Design the end wall of a rocking nail hopper, two per machine, 40 a year.

Origin at the rocking axis; forward and up are positive, all in mm. The wall closes these 3 mm sheets, which butt against its inner face:
- Floor: top at 0, running forward to 540, then sloping up to a front rim at 570, which starts 30 high and ends 115 high.
- Hood, along the sheet's middle: (400, 115), (368, 185), (85, 235), (18, 207), then down to (18, 5).

Between rim and hood is the filling mouth, where hands reach in. A 12 mm lever arm is fixed to the wall's outside and carries the hopper. An M12 nut sits on the axis, in the wall's plane.

The load is half of 50 kg of nails, rocked eight times a minute.

The wall passes only about 250 N of nails into the arm beside it, so 4 mm S235 sheet is ample. It welds easily to the 3 mm sheets. It is a flat laser-cut plate without holes.

Its outline follows floor, rim and hood about 4 mm outside them. That ledge takes a fillet weld along the outside, and the sheets need not be cut exactly to an edge. At the mouth the wall drops to the rim's height of 115 mm, so it does not stand in the way of filling.

The rear edge stops 12 mm in front of the axis. The M12 nut's corners reach 10.4 mm, so it clears.

Most corners are rounded, and the outline is chamfered 0.5 mm on both faces because hands meet it when nails are poured in.

The model, in build123d:

```python
"""Hopper side. Origin at the rocking axis; x runs to the rear, so forward is negative here, and y runs up."""

from build123d import *

EDGE_BREAK = 0.5  # ground on the long cut edges that a hand meets
HOPPER_SIDE_T = 4
HOPPER_FRONT = -570
HOPPER_RIM = 115
HOOD = [(-400, HOPPER_RIM), (-368, 185), (-85, 235), (-18, 207), (-18, 5)]


def outline(*corners):
    """A sketch through corners (x, y), or (x, y, radius) where the corner is rounded."""
    points = [c[:2] for c in corners]
    if sum(a[0] * b[1] - a[1] * b[0] for a, b in zip(points, points[1:] + points[:1])) < 0:
        points.reverse()
    with BuildSketch() as sketch:
        Polygon(*points, align=None)
        for x, y, radius in (c for c in corners if len(c) == 3):
            fillet(sketch.vertices().sort_by_distance((x, y, 0))[0], radius)
    return sketch.sketch


def break_edges(plate):
    """Chamfers a flat plate's outline on both faces."""
    faces = plate.faces().filter_by(Plane.XY).sort_by(Axis.Z)
    chamfer(faces[0].outer_wire().edges() + faces[-1].outer_wire().edges(), EDGE_BREAK)


with BuildPart() as plate:
    extrude(outline((-12, -7), (HOPPER_FRONT + 27, -7, 8), (HOPPER_FRONT - 6, 27, 8), (HOPPER_FRONT - 6, HOPPER_RIM, 4), (HOOD[0][0] - 6, HOPPER_RIM, 4),
                    (HOOD[1][0] - 4, HOOD[1][1] + 5, 8), (HOOD[2][0], HOOD[2][1] + 6, 8), (-12, HOOD[3][1] + 4, 8)), HOPPER_SIDE_T)
    break_edges(plate)

result = plate.part
```
